A rubber track is tensioned by an idler in a sliding yoke, and this piece is one of the rails above and below the yoke on each side of the track frame. Take the idler's axis at rest and the track's middle plane as datum: the frame plate's inner face is 90 mm out, the yoke is 60 mm high, its 12 mm legs lie 57.5 to 69.5 mm out, and its 25 mm thick back reaches 89.5 mm out, with its front face 190 mm behind the axis. The yoke goes in from the front, 0.4 mm clear of the rails above and below. It moves 55 mm back and 15 mm forward in mud, the idler's hub ends 54.5 mm out, and each rail takes 5.5 kN up or down; 480 rails are needed a year.

A straight rail with a constant section needs no shaping but a bevel for its weld, so I saw it from 30 × 10 mm S355 flat bar and weld its outer edge to the frame plate. At 30 mm wide it reaches in to 60 mm from the middle plane. There it bears on 9.5 mm of the leg's edge and 29.5 mm of the back's, and still clears the hub by 5.5 mm.

It is 295 mm long, from 260 mm behind the axis to 35 mm ahead. Fully retracted, the back still has 15 of its 25 mm between the rails; fully forward, the axis stays 20 mm inside their ends.

The legs load the rail about 25 mm from the weld. Spread over 60 mm of length, 5.5 kN × 25 mm gives 138 N m on a section modulus of 1,000 mm³, or 138 MPa, so 10 mm is thick enough.

The weld decides the shape of the rail's outer edge, which can't stay square. The yoke's back passes 0.4 mm from the rail and 0.5 mm from the plate, so a fillet in that corner would jam it; a fillet of 5 mm throat on the far side alone has a modulus of only 60 × 5² / 6 = 250 mm³, and would see 550 MPa. So the outer edge has a 5 mm × 45° bevel on the yoke's side, which is filled and ground flush, and the 5 mm fillet goes on the far side as well. The two welds then share the 138 N m as a couple about 8 mm apart: 17 kN each, or under 100 MPa even if only 3 mm of the bevel's depth counts. The rail's two ends are alike, so one piece, turned over or end for end, brings its bevel to the right corner in all four places.

The part in build123d (millimetres):

```python
"""Yoke guide, drawn as the left one above the yoke. X is forward, with the idler's axis at rest at x = 645; y and z are measured from the middle of the bar's section."""

import math
from build123d import *

def outline(corners):
    """A face through corners (u, v), or (u, v, radius) where a corner is rounded."""
    if isinstance(corners, Face):
        return corners
    points, runs = [Vector(*c[:2]) for c in corners], []
    for k, (corner, at) in enumerate(zip(corners, points)):
        if len(corner) == 2:
            runs.append([at])
            continue
        a, b = (points[k - 1] - at).normalized(), (points[(k + 1) % len(points)] - at).normalized()
        half, r = math.radians(a.get_angle(b)) / 2, corner[2]
        runs.append([at + a * (r / math.tan(half)), at + (a + b).normalized() * (r / math.sin(half) - r), at + b * (r / math.tan(half))])
    return closed(runs)


def closed(runs):
    """A face from corners and three-point arcs, with straight lines between them."""
    edges = []
    for run, following in zip(runs, runs[1:] + runs[:1]):
        if len(run) == 3:
            edges.append(Edge.make_three_point_arc(*run))
        if (following[0] - run[-1]).length > 1e-6:
            edges.append(Edge.make_line(run[-1], following[0]))
    return Face(Wire(edges))


def plate(axis, a, b, *outlines, mode=Mode.ADD):
    """Extrudes outlines from a to b along "x" (drawn in y, z), "y" (x, z), "z" (x, y) or a plane's normal."""
    plane = {"x": Plane.YZ, "y": Plane.XZ, "z": Plane.XY}[axis] if isinstance(axis, str) else axis
    way = Vector(0, 1, 0) if isinstance(axis, str) and axis == "y" else plane.z_dir
    extrude([outline(o).moved(Pos(way * a) * plane.location) for o in outlines], amount=b - a, dir=way, mode=mode)


with BuildPart() as p:
    plate("x", 385, 680, [(-15, -5), (10, -5), (15, 0), (15, 5), (-15, 5)])  # bevelled for a flush weld on the yoke's side

result = p.part
```
